A 52 mm gearmotor hangs inside a machine that works in wet resin at 0.5 bar above atmosphere. This part encloses it between a front cap and a rear carrier, and must keep the wet out.

Datum: the motor's axis and the cap's shoulder. The carrier's end face is 254 mm away.

- Cap: 71.9 mm spigot, 17 mm deep, with a 2 mm O-ring centred at 13 mm. Its outer 7 mm are 73.1 mm across and hold three M4 threads at 4.5 mm, at 30, 150 and 270 degrees.
- Carrier: the same diameters, with its O-ring at 230 mm, the larger land from 242 mm on, and three M4 threads at 246 mm, turned 15 degrees from the cap's.

Leads up to 5 mm thick run past outside, their centres 43 mm from the axis. The part carries no motor torque. We build 30 a year, and the motor must come out for service.

The main risk is cutting an O-ring on the screw holes as it slides in. I start from drawn 6061-T6 tube, which needs turning only at its ends, and keep it 76 mm outside, 2.5 mm clear of the leads; the button heads, 2.2 mm high, pass under them too.

Each mouth is bored to 73.2 mm as far as the holes reach, so the ring passes them free. Behind them a 20-degree ramp closes the bore to 72 mm, where the ring is squeezed. The ramps begin 8 mm from the cap end and 13 mm from the other.

Between the seats the bore is 71 mm, which leaves 2.5 mm of wall and ample room for the 52 mm motor. At the mouths the wall is 1.4 mm, enough for button-head screws that only hold the tube in place.

The six 4.5 mm holes are drilled in a jig. Tumbling then takes off the burrs that would otherwise nick the seals.

CAD program (build123d, mm):

```python
"""Motor tube. Drawn tube, bored at both ends for the cap (LID) and the carrier (LANTERN); each O-ring passes the screw holes free, and is squeezed on a ramp behind them."""

import math
from typing import NamedTuple
from build123d import *

CLEAR = {3: 3.4, 4: 4.5, 5: 5.5, 6: 6.6, 8: 8.5}
LEAD_IN, RELIEF = 0.5, 0.3
SEAL_STEP = 0.6  # a bore is so much wider, a side, where an O-ring passes cross holes
DRIVE_Y = 676
LANTERN_D = 72
LANTERN_L = 70
CAN_WALL = 2
CAN_SCREW_AT = 8
LID_Y = 933
LID_T = 20
LID_RIM = 3
LID_SCREW_AT = 7.5


def sin(angle):
    return math.sin(math.radians(angle))


def cos(angle):
    return math.cos(math.radians(angle))


def tan(angle):
    return math.tan(math.radians(angle))


def polar(r, angle, z=0):
    return (r * cos(angle), r * sin(angle), z)


CAN_L = LID_Y - LID_RIM - DRIVE_Y


class Bore(NamedTuple):
    """A hole that starts at `at` and runs `along`; depth is that of its full diameter."""
    kind: str
    at: tuple
    along: tuple
    d: float
    depth: float
    blind: bool = False
    thread: float = 0
    pitch: float = 0
    head: tuple = ()
    both_ends: bool = False
    ramp: float = 0


def drilled(at, along, d, depth, blind=False, head=()):
    return Bore("drill", at, along, d, depth, blind, head=head)


def tap_drill(hole):
    return math.ceil(round(hole.d - hole.pitch, 2) * 10) / 10


def holes(bores):
    """Cuts the holes into the open part: threads at their major diameter, drilled blind ends with the drill's point, milled ones flat."""
    tools = []
    for h in bores:
        r = h.d / 2
        core = tap_drill(h) / 2 if h.thread and h.blind else r
        side = [(r + LEAD_IN, 0), (r, LEAD_IN)] if h.kind in ("ream", "bore") else [(r, 0)]
        if h.ramp:
            side = seal_ramp(r, 0, 1, h.ramp)
        if h.head:
            side = [(h.head[0] / 2, 0), (h.head[0] / 2, h.head[1]), (r, h.head[1])]
        if core < r:
            side += [(r, h.thread), (core, h.thread)]
        end = [(r, h.depth - LEAD_IN), (r + LEAD_IN, h.depth)] if h.both_ends else [(core, h.depth)]
        points = [(0, 0), *side, *end, (0, h.depth + 0.6 * core * (h.blind and h.kind not in ("bore", "recess") and h.d <= 24))]
        half = Face(Wire.make_polygon([(x, 0, z) for x, z in points]))
        tools.append(Solid.revolve(half, 360, Axis.Z).moved(Plane(h.at, z_dir=h.along).location))
    for tool in tools:
        add(tool, mode=Mode.SUBTRACT)


def outline(corners, mode=Mode.ADD):
    """A closed outline in the open sketch; a third number rounds that corner."""
    face = Face(Wire.make_polygon([c[:2] for c in corners]))
    for x, y, *radius in corners:
        if radius:
            face = face.fillet_2d(radius[0], [v for v in face.vertices() if math.dist((v.X, v.Y), (x, y)) < 1e-6])
    add(face, mode=mode)


def turned(profile, bores=()):
    """A piece turned about z from its (radius, z) corners, then drilled."""
    with BuildPart() as piece:
        with BuildSketch(Plane.XZ):
            outline(profile)
        revolve(axis=Axis.Z)
        holes(bores)
    return piece.part


def seal_ramp(r, z, inward, angle=20):
    """Corners of the ramp on which a bore closes to its sealing radius r; it begins at z, behind the cross holes."""
    return [(r + SEAL_STEP, z), (r, z + inward * SEAL_STEP / tan(angle))]


CAN_ANGLES, CAN_MOUTH_R = (30, 150, 270), LANTERN_D / 2 + SEAL_STEP
LANTERN_STEP = LANTERN_L - 13
LANTERN_SHOULDER = LANTERN_L - 32
CAN_BORE, CAN_SEAT = LANTERN_D - 1, CAN_L - LANTERN_L + LANTERN_SHOULDER - 1
CAN_HOLES = [drilled(polar(LANTERN_D / 2 + CAN_WALL, a + turn, z), polar(-1, a + turn), CLEAR[4], CAN_WALL)
             for turn, z in ((0, LID_SCREW_AT - LID_RIM), (15, CAN_L - CAN_SCREW_AT)) for a in CAN_ANGLES]
LID_STEP = 11

r, mouth = LANTERN_D / 2, CAN_MOUTH_R

result = turned([(mouth + RELIEF, 0), (r + CAN_WALL, 0), (r + CAN_WALL, CAN_L), (mouth + RELIEF, CAN_L), (mouth, CAN_L - 1), *seal_ramp(r, CAN_L - LANTERN_L + LANTERN_STEP, -1),
               (r, CAN_SEAT), (CAN_BORE / 2, CAN_SEAT), (CAN_BORE / 2, LID_T), (r, LID_T), *reversed(seal_ramp(r, LID_STEP - LID_RIM, 1)), (mouth, 1)], CAN_HOLES)
```
